Job: keep gear grease out of the motor of a corded impact wrench, where the rotor shaft leaves the gear box.

The shaft is 12.01 mm in diameter there, ground, and idles at 20,000 rpm in both directions, in bursts of some 15 seconds. The seal's pocket in the aluminium gear box is 24 mm across and 2.2 mm deep. A wall with a 16.2 mm hole closes its front, and the front rotor bearing, which is pressed on the shaft and fitted after the seal, closes its back.

The grease is soft (NLGI 1) and not under pressure. The tool is used dry, so water need not be kept out. Friction should be low and the piece cheap: 60,000 a year.

There is no pressure to hold, only soft grease to wipe back, and the shaft's surface runs at π × 0.012 × 333 = 12.6 m/s. A rubber lip in so short a pocket would press harder and run hotter. I take a plain felt ring, which soaks up oil from the grease, and cut it from sheet with a steel-rule die.

The felt is 24.8 mm outside and 11.2 mm inside. Between pocket and shaft it has 6.0 mm of radial room for its 6.8 mm, so it is squeezed by about an eighth. That holds it still in the pocket and keeps it touching the shaft as it wears. At 2 mm thick it has 0.2 mm of play lengthwise, so the bearing does not pinch it.

The speed is high for felt; warmth and wear need a test on first samples.

The part in FreeCAD (millimetres):

```python
"""Felt seal."""

import FreeCAD as App
import Part
from FreeCAD import Vector

FELT = (11.2, 24.8, 2)


def ring(bore, outside, thickness, z=0):
    base = Vector(0, 0, z)
    body = Part.makeCylinder(outside / 2, thickness, base)
    return body.cut(Part.makeCylinder(bore / 2, thickness, base))


result = ring(*FELT)
Part.show(result)
```
